A flashing lamp at the front of an underwater vehicle's mast must be seen from ahead and from the sides, behind a window that holds out 25 bar. Ten windows a year.

Measured forward from the seat in the mast's end cap:
- The seat is a recess 42.4 mm across and 3 mm deep, with a 28 mm bore behind it. Round the bore, a groove 33.4 mm across and 1.5 mm deep holds a 28 x 2 O-ring.
- A retaining plate with a 38.6 mm hole lies on the cap's face at 3 mm.
- The lamp is 10 mm across and reaches 10.9 mm ahead of the seat. Its body, 27.8 mm across, begins 6.1 mm behind the seat and must be kept from moving forward.

The window may stand 25 mm ahead of the seat. Salt water, sunlight, and knocks from boathooks.

Light must leave forward and sideways, so the window is a clear dome that the lamp stands inside. I turn it from acrylic rod, spigot and lamp room first, and polish it. Ten a year do not pay for a mould.

The dome is 38 mm across and 16 mm high. A 12 mm hole, 18 mm deep from the back, takes the lamp with 1 mm round it. At least 5.6 mm of acrylic remains in front and at the corners.

A flange 42 mm across and 3 mm thick fills the recess, flush with the cap's face, where the plate holds it. Pressure pushes the dome onto its seat and helps the seal: 2.5 MPa x π x 16.7² = 2.2 kN, or 4.3 MPa on the seat outside the O-ring. The ring is squeezed by 0.5 mm. A 27.6 mm spigot centres the dome in the bore, and its end, 6 mm behind the seat, stops the lamp's body.

CAD program (FreeCAD, mm):

```python
"""Strobe dome. X runs aft from the dome's tip; the face that lies on the cap's seat is at x = 19."""

import math

import FreeCAD as App
import Part
from FreeCAD import Vector

DOME_R, DOME_H, DOME_SEAT = 19, 16, 3
DOME_FLANGE_R, DOME_SPIGOT, DOME_ROOM = 21, 6, (12, 18)

WINDOW_R = 14
DOME_BALL_R = (DOME_R**2 + DOME_H**2) / (2 * DOME_H)
DOME_L, DOME_FIT_R = DOME_H + DOME_SEAT + DOME_SPIGOT, WINDOW_R - 0.2
DOME_BACK = [(DOME_H, DOME_FLANGE_R), (DOME_H + DOME_SEAT, DOME_FLANGE_R), (DOME_H + DOME_SEAT, DOME_FIT_R), (DOME_L - 0.5, DOME_FIT_R), (DOME_L, DOME_FIT_R - 0.5)]


def make_strobe_dome():
    ball = Part.Circle(Vector(DOME_BALL_R, 0, 0), Vector(0, 0, 1), DOME_BALL_R)
    arc = Part.ArcOfCircle(ball, math.atan2(DOME_R, DOME_H - DOME_BALL_R), math.pi).toShape()
    points = [(DOME_H, DOME_R), *DOME_BACK, (DOME_L, 0), (0, 0)]
    back = Part.makePolygon([Vector(x, y, 0) for x, y in points])
    profile = Part.Face(Part.Wire([arc] + back.Edges))
    dome = profile.revolve(Vector(0, 0, 0), Vector(1, 0, 0), 360)

    d, depth = DOME_ROOM
    room = Part.makeCylinder(d / 2, depth, Vector(DOME_L - depth, 0, 0), Vector(1, 0, 0))
    return dome.cut(room)


result = make_strobe_dome()
Part.show(result)
```
